On top of a tilting aluminium frame, this part grips a laser module 12 mm across and 35 mm long that looks toward −y, or else carries a small camera board by two holes 30.5 mm apart. From the middle of the frame's flat top, which is 45.4 mm wide in x and 20 mm deep in y, there are two holes for M2.5 screws at (±5.25, −4.3) and two 2 mm dowels at (±17, 6), standing 4 mm high, that square the beam to the tilt axis. It works indoors with up to 0.5 kg in the laser's place, may see 45 N there if the head is blocked, can be up to 35 mm tall, and is wanted 300 times a year.

For 300 a year I print it in PETG, standing on its foot, and drill the holes that must fit.

A 6 mm wall, 45 mm wide and 24.4 mm high, holds the laser in a 12.2 mm bore. An M3 set screw from above forms its own thread in 5.4 mm of plastic and presses the barrel onto the bottom of the bore. The bore is therefore 0.1 mm higher than the beam, which lies at 12.8 mm. That leaves 3.3 mm between the laser and the foot screws' heads.

The foot is 2 mm thick and 17.5 mm deep. If 45 N pushes the laser forward, the foot bends most at its screw holes: 45 × 12.8 / 26 = 22 MPa on average, about half of what PETG bears along its layers. The dowels enter 2.05 mm holes under the wall, where there is depth for them. Two ribbed studs, 30.5 mm apart, hold the camera board by 2.5 mm thread-forming screws that go 4 mm into holes 4.8 mm deep. The holes are 2.1 mm, so that the thread bites 0.2 mm on each side; in 2.9 mm holes an M3 screw would bite only 0.05 mm. The studs are 5 mm across, twice the screw, which leaves 1.25 mm of plastic round the thread. At 4.6 mm it would be 1.05 mm, and the screw could split the stud along its layers.

CAD program (CadQuery, mm):

```python
"""Laser holder."""

import cadquery as cq

DISC_CHAMFER = 0.3
CLEAR_M25 = 2.8
HOLDER_SCREWS = [(-5.25, -4.3), (5.25, -4.3)]
DOWELS = [(-17.0, 6.0), (17.0, 6.0)]
DOWEL_SLIP_D = 2.05
DOWEL_HOLE_DEPTH = 4.5
HOLDER_W, HOLDER_H, HOLDER_R, HOLDER_EDGE_R = 45.0, 24.4, 7.0, 1.2
HOLDER_FRONT, HOLDER_WALL_Y, HOLDER_WALL, HOLDER_FOOT_T, HOLDER_FOOT_R, HOLDER_ROOT_R = -8.5, 3.0, 6.0, 2.0, 1.5, 0.8
BEAM_H = 12.8
LASER_D = 12.0
LASER_BORE = 12.2
SET_SCREW_PILOT = 2.55
BORE_H = BEAM_H + (LASER_BORE - LASER_D) / 2  # the set screw presses the barrel onto the bottom of the bore
STUD_X, STUD_Z, STUD_D, STUD_HOLE_D, STUD_L = 15.25, 11.7, 5.0, 2.1, 4.8  # for 2.5 mm thread-forming screws
RIB_W, RIB_UP, RIB_DOWN = 1.8, 8.3, 3.0

half, back = HOLDER_W / 2, HOLDER_WALL_Y + HOLDER_WALL
face = cq.Workplane("XZ", origin=(0, HOLDER_WALL_Y, 0))

wall = (
    cq.Workplane("XY", origin=(0, HOLDER_WALL_Y, 0))
    .box(HOLDER_W, HOLDER_WALL, HOLDER_H, centered=(True, False, False))
    .edges("|Y and >Z")
    .fillet(HOLDER_R)
    .faces("<Y or >Y")
    .edges("not <Z")
    .fillet(HOLDER_EDGE_R)
)
foot = (
    cq.Workplane("XY", origin=(0, HOLDER_FRONT, 0))
    .box(HOLDER_W, back - HOLDER_FRONT, HOLDER_FOOT_T, centered=(True, False, False))
    .edges("|Z and <Y")
    .fillet(HOLDER_FOOT_R)
    .edges("|Z and >Y")
    .fillet(HOLDER_EDGE_R)
)

# blend between foot and wall
y, z, run = HOLDER_WALL_Y, HOLDER_FOOT_T, 2 * HOLDER_ROOT_R
root = (
    cq.Workplane("YZ")
    .moveTo(y - run, z)
    .lineTo(y - HOLDER_ROOT_R, z)
    .tangentArcPoint((y, z + HOLDER_ROOT_R), relative=False)
    .lineTo(y, z + run)
    .lineTo(y + run, z + run)
    .lineTo(y + run, z - HOLDER_ROOT_R)
    .lineTo(y - run, z - HOLDER_ROOT_R)
    .close()
    .extrude(half - HOLDER_EDGE_R, both=True)
)

# ribbed studs for a camera board
stud_points = [(-STUD_X, STUD_Z), (STUD_X, STUD_Z)]
rib_points = [(x, h + (RIB_UP - RIB_DOWN) / 2) for x, h in stud_points]
studs = (
    cq.Workplane("XZ", origin=(0, HOLDER_WALL_Y, 0))
    .pushPoints(stud_points)
    .circle(STUD_D / 2)
    .extrude(STUD_L)
    .pushPoints(rib_points)
    .slot2D(RIB_UP + RIB_DOWN, RIB_W, 90)
    .extrude(STUD_L)
    .pushPoints(stud_points)
    .circle(STUD_HOLE_D / 2)
    .cutBlind(STUD_L)
)

holder = wall.union(foot).union(root).union(studs)

# laser bore with its lead-in, set screw, foot screws and dowels
holder = (
    holder.copyWorkplane(face)
    .pushPoints([(0, BORE_H)])
    .cskHole(LASER_BORE, LASER_BORE + 2 * DISC_CHAMFER, 90, depth=HOLDER_WALL)
    .copyWorkplane(cq.Workplane("XY", origin=(0, 0, HOLDER_H)))
    .pushPoints([(0, back - HOLDER_WALL / 2)])
    .circle(SET_SCREW_PILOT / 2)
    .cutBlind(BEAM_H - HOLDER_H)
    .copyWorkplane(cq.Workplane("XY"))
    .pushPoints(HOLDER_SCREWS)
    .circle(CLEAR_M25 / 2)
    .cutBlind(HOLDER_FOOT_T)
    .pushPoints(DOWELS)
    .circle(DOWEL_SLIP_D / 2)
    .cutBlind(DOWEL_HOLE_DEPTH)
)

result = holder
```
